Close the open side of a gear case on a robot's hand, please. The case holds two spur gears in grease and has to be opened for service.

Its machined rim is the datum. The rim's outer edge is two arcs of 85 and 61 mm radius, 114 mm apart, joined by their tangents. The rim is cast aluminium, 11 mm wide and 38 mm deep, and may be threaded except where ports cross the large arc, ±103° from the small one. A rubber gasket of the same outline, 1 mm thick, is squeezed to 0.8 mm. Turning screw heads come to 0.8 mm below the rim.

The hand works through a machine's port, so expect knocks of 1 kN on the middle, along with coolant mist and iron dust. With everything that holds it, the closure may stand up to 15 mm proud. We need 300 a year.

A flat plate is enough, because the gears end below the rim. With the gasket there are 1.6 mm between plate and turning screw heads, so stiffness matters more than strength.

I take 4.76 mm mild steel sheet. A knock of 1 kN on the middle bends it by roughly 0.2 mm, which stays clear of the heads. The same stiffness keeps the gasket pressed between the screws.

The outline repeats the rim's arcs of 85 and 61 mm, so no edge stands over. Eleven holes of 5.5 mm follow the rim's middle line for M5 × 16 screws. The widest step between two of them is 68 mm. About 10 mm of thread engages in the aluminium, two diameters.

One laser cut makes outline and holes. There is nothing to bend or machine, and paint keeps the mist off. With gasket and screw heads the cover stands 10.6 mm proud.

The model, in OpenSCAD:

```openscad
// Gear cover. The origin is the large arc's centre on the plate's underside, 0.8 mm above the rim; x points to the small arc, z outward.

$fn = 96;

WRIST_MODULE = 2;
IDLER_TEETH = 69;
CROSS_TEETH = 45;
CROSS_AHEAD = WRIST_MODULE * (IDLER_TEETH + CROSS_TEETH) / 2;
CHEEK_R = [85, 61];
CHEEK_WALL = 11;
COVER_SHEET = 4.76;
COVER_ARCS = [
    [0, CHEEK_R[0], [78, 129, 180, 231, 282]],
    [CROSS_AHEAD / 2, (CHEEK_R[0] + CHEEK_R[1]) / 2, [-78, 78]],
    [CROSS_AHEAD, CHEEK_R[1], [-78, -28, 28, 78]]
];
COVER_SPOTS = [
    for (arc = COVER_ARCS)
        for (a = arc[2])
            [arc[0], 0] + polar(arc[1] - CHEEK_WALL / 2, a)
];
HOLE_D = 5.5;

function polar(radius, angle) = radius * [cos(angle), sin(angle)];

// Two circles along X and their tangents.
module oval(radii, apart) {
    hull() {
        circle(radii[0], $fn = 360);
        translate([apart, 0]) circle(radii[1], $fn = 360);
    }
}

linear_extrude(COVER_SHEET)
    difference() {
        oval(CHEEK_R, CROSS_AHEAD);
        for (spot = COVER_SPOTS)
            translate(spot) circle(d = HOLE_D);
    }
```
